- Service door in the side of an outdoor generator set. Two hang on each side of the set, one hinged left and one right.
- Datum: hinge-side edge of the opening, mid height, wall's outside face. The opening is 900 × 1,425 mm.
- Hinge axis: on that edge, 8 mm outside the wall; 175° of swing. Hinge studs M6 at 45 mm, 567 and 617 mm above and below the middle.
- Latch: axis at 803 mm, mid height; dish 94 mm across; M6 studs at 763 mm (48 mm up and down) and 855 mm (32 mm).
- Seal: 14 mm wide, 8 mm high, starting 8 mm inside the opening's edge on a face 48 mm deep. Squeeze 2 mm, about 230 N in all. Separate angles meet it at top and bottom.
- Foam inside starts 35 mm from the opening's edge.
- Held open, it takes about 110 N from a 12 m/s wind.
- 600 a year.

Four doors with two hands of hinge could mean two different parts. Here every hole is mirrored about mid height, so a door turned upside down hangs from the other side, and one part serves all four places.

It is a tray of 894 × 1,419 mm in 2 mm sheet, laser cut and folded. The sides are 42 mm deep, which leaves 6 mm for the 8 mm seal. They end in lips 22 mm wide, which cover the seal's 14 mm and stop 10 mm short of the foam. The top and bottom flanges are plain and 2 mm shallower, so the angles welded inside them can lie level with the lips. The folded edges also stiffen the door against wind and seal.

A 3 mm gap runs all round. As the door swings, its rear free edge moves about 1 mm towards the jamb and still clears it.

The latch's dish has a 95 mm hole, and the studs have 6.6 mm holes. Powder coating follows the welding.

The model, in FreeCAD:

```python
"""Door."""

import FreeCAD as App
import Part
from FreeCAD import Vector

CLEAR = {4: 4.5, 5: 5.5, 6: 6.6, 8: 9, 10: 11, 12: 13.5, 16: 18}  # clearance hole for each thread
SHEET = 2
RELIEF = 5
DOOR_W = 900
DOOR_H = 1425
DOOR_GAP = 3
DOOR_DEPTH = 42
DOOR_RETURN = 22
HINGE_Z = 592
HINGE_STUD_X = (-19, 45)
HINGE_STUD_Z = 25
LATCH_IN = 97
DISH_D = 94
LATCH_STUDS = ((-40, -48), (-40, 48), (52, -32), (52, 32))
X, Y, Z = Vector(1, 0, 0), Vector(0, 1, 0), Vector(0, 0, 1)


def both(half, middle=0):
    return (middle - half, middle + half)


def inset(span, by):
    return (span[0] + by, span[1] - by)


def outline(corners):
    """A polygon of (point, radius) pairs; a radius rounds that square corner."""
    points = [p for p, radius in corners]
    edges = []
    last = points[-1]  # the first and last corners are sharp
    for i, (p, radius) in enumerate(corners):
        if radius:
            back = (points[i - 1] - p).normalize() * radius
            ahead = (points[i + 1] - p).normalize() * radius
            middle = p + (back + ahead) * (1 - 0.5 ** 0.5)
            edges.append(Part.LineSegment(last, p + back).toShape())
            edges.append(Part.Arc(p + back, middle, p + ahead).toShape())
            last = p + ahead
        else:
            edges.append(Part.LineSegment(last, p).toShape())
            last = p
    return Part.Face(Part.Wire(edges))


def holes(d, centres):
    return [Part.makeCylinder(d / 2, SHEET, Vector(x, 0, z), Y) for x, z in centres]


def folded(path, t=SHEET):
    """The section of folded sheet. The path is the outside face, with square bends all turning the same way; the inner radius is t."""
    legs = [(b - a).normalize() for a, b in zip(path, path[1:])]
    shifts = [legs[1], *(b - a for a, b in zip(legs, legs[1:])), legs[-2] * -1]
    bends = len(path) - 2
    outer = [0, *[2 * t] * bends, 0]
    inner = [0, *[t] * bends, 0]
    face = list(zip(path, outer))
    back = [(p + s * t, r) for p, s, r in zip(path, shifts, inner)]
    return outline(face + back[::-1])


def channel(span, web, tip, lip=0):
    """The path of a U whose web lies along the first coordinate, with lips turned in."""
    path = [(span[0], tip), (span[0], web), (span[1], web), (span[1], tip)]
    return [(span[0] + lip, tip), *path, (span[1] - lip, tip)] if lip else path


def hinge_holes(x, middle, spread=HINGE_Z):
    return holes(CLEAR[6], [(x, z) for hinge in both(spread, middle) for z in both(HINGE_STUD_Z, hinge)])


width = DOOR_W
height = DOOR_H
spread = HINGE_Z

x, z = inset((0, width), DOOR_GAP), both(height / 2 - DOOR_GAP)
latch = width - LATCH_IN

low, high = inset(z, RELIEF)
sides = folded([Vector(u, v, low) for u, v in channel(x, 0, DOOR_DEPTH, DOOR_RETURN)]).extrude(Z * (high - low))
left, right = inset(x, RELIEF)
ends = folded([Vector(left, v, u) for u, v in channel(z, 0, DOOR_DEPTH - SHEET)]).extrude(X * (right - left))

part = sides.fuse(ends).removeSplitter()
part = part.cut(
    hinge_holes(HINGE_STUD_X[1], 0, spread)
    + holes(DISH_D + 1, [(latch, 0)])
    + holes(CLEAR[6], [(latch + u, v) for u, v in LATCH_STUDS])
)

result = part
Part.show(result)
```
